- One of two props under an overhung discharge conveyor.
- Datum: the lower pin. The upper pin lies 232 outward and 632 up, so the pins are 673 apart.
- A bought fork end sits at each pin. It has an M12 stud 18 long, and its shoulder is 48 from the pin. The two forks straddle parallel plates, and each pin is an M8 screw in the fork's 9 mm hole.
- Load: 1 kN of compression, from the conveyor's weight and a person leaning on its far end.
- It stands in the open beside the operator, where trolleys knock it, and it is wiped down daily.
- Required: 24 a year.

The forks take 48 at each end, which leaves a bar 577 long with an M12 thread in each end. The threads are 24 deep, so an 18 mm stud seats on its shoulder before it reaches the bottom. Only one fork is tightened home: the other is turned back by up to half a turn, until both slots line up with their plates, and thread locker holds it. That adds at most 0.9 to the length, and the play of the two screws in their holes takes up 1.

Solid 28 mm bar is used at its stock diameter; only the ends are faced, chamfered and tapped. A tube would carry 1 kN too, but would need threaded plugs welded in. Buckling is no concern: π² x 193000 x 30200 / 673² = 127 kN. The diameter is there for the thread's wall and for knocks, not for the load.

Stainless 303 turns and taps easily. Passivated, it needs no paint that a trolley could chip. The plain round surface leaves nothing for dirt to sit on.

The model, in CadQuery:

```python
"""Strut. The origin is the lower pin, and z runs along the leaning bar to the upper pin."""

from math import hypot
import cadquery as cq

PITCH = {12: 1.75}
STRUT_TOP, STRUT_FOOT, FORK_L = (-298, 682), (-66, 50), 48
STRUT_L = hypot(STRUT_TOP[0] - STRUT_FOOT[0], STRUT_TOP[1] - STRUT_FOOT[1])


def tapped(body, face, d, depth):
    """A thread into the middle of this face, with the core hole two pitches deeper."""
    core = round(d - PITCH[d] + 0.001, 1)
    return body.faces(face).workplane(origin=(0, 0, 0)).cboreHole(core, d, depth, depth + 2 * PITCH[d])


strut = (
    cq.Workplane("XY", origin=(0, 0, FORK_L))
    .circle(28 / 2)
    .extrude(STRUT_L - 2 * FORK_L)
    .edges("<Z or >Z")
    .chamfer(1)
)
strut = tapped(strut, "<Z", 12, 24)
strut = tapped(strut, ">Z", 12, 24)

result = strut
```
